A motion platform stands on three separate feet on a concrete hall floor that is not quite level. Each foot carries two leg pivots. Design the foot; 60 are needed a year.

Datum: midway between the pivots, x along the line joining them, y toward the machine's centre.
- Pivot yokes at x = ±255, each with a 254 × 160 mm base. Long axes are turned 30°, outer ends away from the centre.
- Each yoke has eight M10 screws at ±38 and ±114 along its axis and ±68 across it, and two 8 mm dowels at 0, ±68. The screws reach 13 mm below its base.
- The pivot axis is 90 mm above the yoke's base.
- Two tie bars lie on top, with M10 screws at (±334.2, 83.8) and (±351.2, 113.3).
- Each leg pushes or pulls with 12 kN along (±0.38, 0.41, 0.83), both at once.
- A leg that overruns onto its end buffers pushes with up to 31 kN or pulls with up to 35 kN along the same line, one leg at a time; the other may still push or pull with its 12 kN.
- Room: 550 mm each way in x, 300 mm outward.
- Cable clips (M6), one connector panel (two M8 screws, 120 mm apart) and the base's earth lead (M8) also need fixing points.

The foot must spread two leg loads, stay down when both legs pull, and hold the yokes in true position. A flat plate of S460, 880 × 330 × 15 mm, does this without welding. It is laser-cut, and its seats are drilled, tapped and reamed through one jig.

The 15 mm takes the yoke screws' 13 mm in full thread, with no nuts underneath. Three 14 mm holes near each end take M12 anchor studs, 162 mm beyond the pivots. When both legs pull, the middle sees (10 kN × 162 mm + 4.6 kN × 98 mm) / 12,375 mm³, about 170 MPa, under even the 235 MPa yield of S235 and without counting the yokes' stiffness.

A buffer stop is harder. One leg then pulls with 35 kN, of which the anchors at the far end hold (29 kN × 162 mm + 13.3 kN × 98 mm) / 834 mm = 7.2 kN. The other leg may still pull with 12 kN, of which the anchors at the near end hold (10 kN × 162 mm + 4.6 kN × 98 mm) / 834 mm = 2.5 kN. At the yoke's first screw, 539 mm from the far anchors and 295 mm from the near ones, the plate sees (7.2 kN × 539 mm + 2.5 kN × 295 mm) / 12,375 mm³, about 370 MPa. That is more than half over the yield of S235, so a plate of it would stay bent, and even S355 would yield. The plate is therefore of S460, which at this thickness yields at 460 MPa.

A tapped M10 hole at the middle of the outer edge takes a levelling screw. The screw only sets the height: the gap under the plate is then filled with non-shrink grout, and the anchor nuts are tightened once it is hard. Without it, the legs' push would bend the plate and move the yokes. M6 holes for clips and M8 holes for panel and earth are in every plate, so one drawing serves all three positions.

The part in FreeCAD (millimetres):

```python
"""Floor plate. The origin is the machine's centre, level with the plate's underside; the brief's datum, midway between the pivots, is at x = 0, y = -995."""

import FreeCAD as App
import Part
from FreeCAD import Vector

LOWER_R, LOWER_SPREAD = 995, 255
YOKE_TURN = 30  # a lower yoke's axis against its floor plate's length
PLATE_L, PLATE_W, PLATE_T, PLATE_R = 880, 330, 15, 1013  # steel S460: in a buffer stop the plate sees 370 MPa
ANCHOR_HOLE = 14
ANCHORS = [(x, y) for x in (-417, 417) for y in (-1135, -1017, -900)]
LEVEL_SPOT = (0, -1160)
TIE_R = 745
TIE_SCREWS = (-622, -588, 588, 622)
END_CLIP, EDGE_CLIP, INNER_CLIP = (428, -935), (200, -1130), (235, -868)  # on each half of a plate
PANEL_Y = -1105
PANEL_SCREWS = [(-60, 28), (60, 28)]
EARTH_SPOT = (125, -1150)
YOKE_SCREWS = [(x, y) for x in (-114, -38, 38, 114) for y in (-68, 68)]
YOKE_DOWELS = [(0, -68), (0, 68)]
DOWEL_D = 8
DOWEL_PRESS = DOWEL_D - 0.03


def turned_to(point, angle):
    v = App.Rotation(Vector(0, 0, 1), angle).multVec(Vector(*point, 0))
    return v.x, v.y


def under_yokes(points):
    """A yoke's hole pattern on a floor plate."""
    return [(s * (LOWER_SPREAD + x), y - LOWER_R) for s in (1, -1) for x, y in (turned_to(p, -YOKE_TURN) for p in points)]


PLATE_TIES = [(s * x, y) for s in (1, -1) for x, y in (turned_to((t, -TIE_R), 60) for t in TIE_SCREWS[:2])]
PLATE_PANEL = [(x, PANEL_Y + y) for x, y in PANEL_SCREWS]
PLATE_CLIPS = [(s * x, y) for s in (1, -1) for x, y in (END_CLIP, EDGE_CLIP, INNER_CLIP)]

plate = Part.makeBox(PLATE_L, PLATE_W, PLATE_T, Vector(-PLATE_L / 2, -PLATE_R - PLATE_W / 2, 0))
plate = plate.makeFillet(3, [e for e in plate.Edges if e.BoundBox.ZLength > PLATE_T / 2])

holes = []
for spots, d in ((ANCHORS, ANCHOR_HOLE), (under_yokes(YOKE_SCREWS), 10), (under_yokes(YOKE_DOWELS), DOWEL_PRESS), (PLATE_TIES + [LEVEL_SPOT], 10), (PLATE_PANEL + [EARTH_SPOT], 8), (PLATE_CLIPS, 6)):
    for x, y in spots:
        holes.append(Part.makeCylinder(d / 2, PLATE_T + 2, Vector(x, y, -1)))

result = plate.cut(holes)
Part.show(result)
```
